Each side of a robot's brush deck has a belt drive that needs a guard against fingers, water and grit. Datum: the side plate's outer face, on the floor at the deck's middle; u along the plate, v outward, z up, in mm.

- Roller pulley Ø48 at u −60, z 50, and motor pulley Ø20 at u 0, z 151, both reaching v 22. The belt stands 2.5 mm proud of both. The motor pulley shifts 4 mm either way along the line between them, and with it the motor's four M5 screw heads at u ±20, z 131 and 171, which reach v 3.75.
- Idler plate: u 1 to 111, z 23 to 122, 5 thick, with a Ø25 knob at u 55, z 112 reaching v 22 and a Ø12 shaft end at u 60, z 50 reaching v 27.
- Safety switch at u −78, z 96, its face at v 16. The guard carries its magnet, Ø14 × 10, about 4 mm away.
- The guard hangs on two lugs at u ±96, z 86, inner faces at v 33, with M5 screws.

The deck can sink 14 mm, so stay above z 15. Make 400 a year.

I form this guard from 3 mm ABS sheet: it is a tray open toward the plate, and 400 a year suit a simple form.

**Tray.** It spans u ±116 from z 18 up to 141, which takes in the roller pulley, the idler plate and its knob. When the deck sinks 14 mm, nearly 4 mm remain to the floor. The face lies at v 32.9, just inside the lugs, with two 5.5 mm holes. Inside, it clears the shaft end by nearly 3 mm and, at the bottom wall, the belt by 1.4 mm.

**Hood.** The motor pulley stands higher, so a narrow hood rises to z 175 over it. Its face lies 5 mm further in and still clears the pulley by nearly 3 mm.

**Magnet.** Glued inside the face, the 10 mm magnet ends 3.75 mm from the switch.

**Rim.** It stops 4.5 mm short of the side plate, 0.75 mm above the motor's screw heads, so the guard comes straight off without rubbing. All side walls slope inward toward the face, for release from the form.

The part in build123d (millimetres):

```python
"""Belt cover. x is the brief's u; the side plate's outer face lies at y = -253, and v runs from there toward -y."""

import math
from functools import cache
from build123d import *

SKIN_WALL = 3
COVER_PLAY = 0.1  # between a formed cover and the plate that it is screwed to


def at_y(profile, y):
    """A side profile (x, z), laid on a flat or leaning flank."""
    return [(x, y(x, z) if callable(y) else y, z) for x, z in profile]


def area_normal(ring):
    return sum((a.cross(b) for a, b in zip(ring, [*ring[1:], ring[0]])), Vector()).normalized()


def corner_row(ring, radii):
    """Three control points for each rounded corner of a ring, and the corners' weights."""
    n = len(ring)
    ways = [ring[(i + 1) % n] - ring[i] for i in range(n)]
    turns = [math.radians(ways[i - 1].get_angle(ways[i])) for i in range(n)]
    cuts = [max(r * math.tan(t / 2), 1) for r, t in zip(radii, turns)]
    room = [min(1, 0.96 * ways[i].length / (cuts[i] + cuts[(i + 1) % n])) for i in range(n)]
    cuts = [c * min(room[i - 1], room[i]) for i, c in enumerate(cuts)]
    row = [p for i in range(n) for p in (ring[i] - ways[i - 1].normalized() * cuts[i], ring[i], ring[i] + ways[i].normalized() * cuts[i])]
    return row, [w for t in turns for w in (1, math.cos(t / 2), 1)]


def edge_rows(before, row, after, weights, radius):
    """The three control rows that round the edge along a ring; before or after is None at an end face."""
    normal, rows = area_normal(row), ([], [], [])
    for i in range(0, len(row), 3):
        sides = []
        for c, way in ((i, row[i + 1] - row[i]), (i + 2, row[i + 2] - row[i + 1])):
            way = way.normalized()
            legs = [other[c] - row[c] if other else normal.cross(way) for other in (before, after)]
            square = [leg - way * leg.dot(way) for leg in legs]
            turn = math.pi - math.radians(square[0].get_angle(square[1]))
            cut = max(radius * math.tan(turn / 2), 1)
            sides.append((legs, [cut / s.length for s in square], math.cos(turn / 2)))
        (legs_a, part_a, cos_a), (legs_b, part_b, cos_b) = sides
        for k, other in enumerate((before, after)):
            if other:
                middle = (other[i + 1] - row[i + 1]) * ((part_a[k] + part_b[k]) / 2)
            else:
                g = legs_a[k].dot(legs_b[k])
                if g > 0.85:
                    part_a[k] = part_b[k] = max(part_a[k], part_b[k])
                middle = (legs_a[k] * (part_a[k] - g * part_b[k]) + legs_b[k] * (part_b[k] - g * part_a[k])) / (1 - g * g)
            rows[2 * k].extend(zip((row[i] + legs_a[k] * part_a[k], row[i + 1] + middle, row[i + 2] + legs_b[k] * part_b[k]), weights[i:i + 3]))
        rows[1].extend(zip(row[i:i + 3], (cos_a, weights[i + 1] * (cos_a + cos_b) / 2, cos_b)))
    return rows


def sunk(net, wall, outward, ends):
    """The control net moved inward by one wall; ends gives the normals of the first and the last row's faces."""
    def moved(r, c):
        row, p, end = net[r], net[r][c][0], ends.get(r)
        ruling = (net[r - 1 if r else 1][c][0] - p).normalized()
        if end and abs(ruling.dot(end)) < 0.1:
            return p - end * wall
        normals = [((row[(c + u) % len(row)][0] - p) * u).cross((net[r + v][c][0] - p) * v).normalized() * outward for u in (-1, 1) for v in (-1, 1) if 0 <= r + v < len(net)]
        mean = sum(normals, Vector()) / len(normals)
        move = mean * (-wall / mean.dot(mean))
        miss = sum((n * (-wall - n.dot(move)) for n in normals), Vector())
        a, b, d = (sum((n * n.dot(e) for n in normals), e * 0.03) for e in (Vector(1, 0, 0), Vector(0, 1, 0), Vector(0, 0, 1)))
        move += Vector(miss.dot(b.cross(d)), miss.dot(d.cross(a)), miss.dot(a.cross(b))) / a.dot(b.cross(d))
        return p + move - (ruling * ((wall + move.dot(end)) / ruling.dot(end)) if end else Vector())

    return [[(moved(r, c), weight) for c, (_, weight) in enumerate(row)] for r, row in enumerate(net)]


def hull(rings, corners, edges, wall=0.0):
    """A solid lofted through polygons, with a radius at each corner and along each ring (0 leaves an end square). With wall: the room inside it."""
    rings = [[Vector(*p) for p in ring] for ring in rings]
    corners = corners if isinstance(corners, list) else [corners] * len(rings[0])
    radii = corners if isinstance(corners[0], list) else [corners] * len(rings)
    rows, weights = zip(*map(corner_row, rings, radii))
    net, bands = [], []
    for k, radius in enumerate(edges):
        bands += [(len(net) - 1, len(net))] if net else []
        bands += [(len(net), len(net) + 1, len(net) + 2)] if radius else []
        net += edge_rows(rows[k - 1] if k else None, rows[k], rows[k + 1] if k + 1 < len(rows) else None, weights[k], radius) if radius else [list(zip(rows[k], weights[k]))]
    outward = math.copysign(1, area_normal(rings[0]).dot(sum(rings[-1], Vector()) - sum(rings[0], Vector())))
    if wall:
        net = sunk(net, wall, outward, {0: area_normal(rings[0]) * -outward, len(net) - 1: area_normal(rings[-1]) * outward})
    count = len(net[0])
    strips = [s for i in range(0, count, 3) for s in ((i, i + 1, i + 2), (i + 2, (i + 3) % count))]
    faces = [Face(Wire([Edge.make_bezier(*(row[c][0] for c in s), weights=[row[c][1] for c in s]) if len(s) == 3 else Edge.make_line(row[s[0]][0], row[s[1]][0]) for s in strips])) for row in (net[0], net[-1])]
    faces += [Face.make_bezier_surface([[net[r][c][0] for c in s] for r in band], [[net[r][c][1] for c in s] for r in band]) for band in bands for s in strips]
    return Solid(Shell(faces))


def brick(xs, ys, zs):
    return Solid.make_box(abs(xs[1] - xs[0]), abs(ys[1] - ys[0]), abs(zs[1] - zs[0]), Plane((min(xs), min(ys), min(zs))))


def seat(point, normal, x_dir=None):
    """A place whose z points out of a face."""
    return Plane(point, x_dir=x_dir, z_dir=normal).location


def bore(seats, d, depth, above=1):
    """Holes into the part under construction, one at each seat."""
    add([Solid.make_cylinder(d / 2, depth + above, Plane(s).offset(-depth)) for s in seats], mode=Mode.SUBTRACT, clean=False)


COVER_Y, COVER_SCREWS = (257.5, 286), [(-96, 86), (96, 86)]


def sideways(x, y, z, side=None):
    return seat((x, y, z), (0, side or math.copysign(1, y), 0), (1, 0, 0))


def symmetric(half):
    return [*half, *((-u, v) for u, v in reversed(half))]


def wall_of(form, wall):
    add(form(0))
    add(form(wall), mode=Mode.SUBTRACT)


@cache
def belt_cover_form(wall):
    """A faceted tray over the pulleys, with a small hood for the motor's shaft."""
    root, face = COVER_Y[0] - 8, COVER_Y[1] - COVER_PLAY
    tray = [([(117, 17), (117, 122), (96, 142)], root), ([(115, 19), (115, 119), (94, 138)], face - 12), ([(112, 21), (112, 108), (100, 116)], face)]
    hood = [([(54, 100), (24, 176)], root), ([(51, 102), (21, 172)], face - 5)]
    with BuildPart() as form:
        add(hull([at_y(symmetric(half), -y) for half, y in tray], 10, [0, 5, 4], wall))
        add(hull([at_y(symmetric(half), -y) for half, y in hood], 14, [0, 4], wall))
    return form.part


with BuildPart() as cover:
    wall_of(belt_cover_form, SKIN_WALL)
    add(brick((-130, 130), (-COVER_Y[0], -300), (0, 200)), mode=Mode.INTERSECT)
    bore([sideways(u, -COVER_Y[1], z) for u, z in COVER_SCREWS], 5.5, 5)

result = cover.part
```
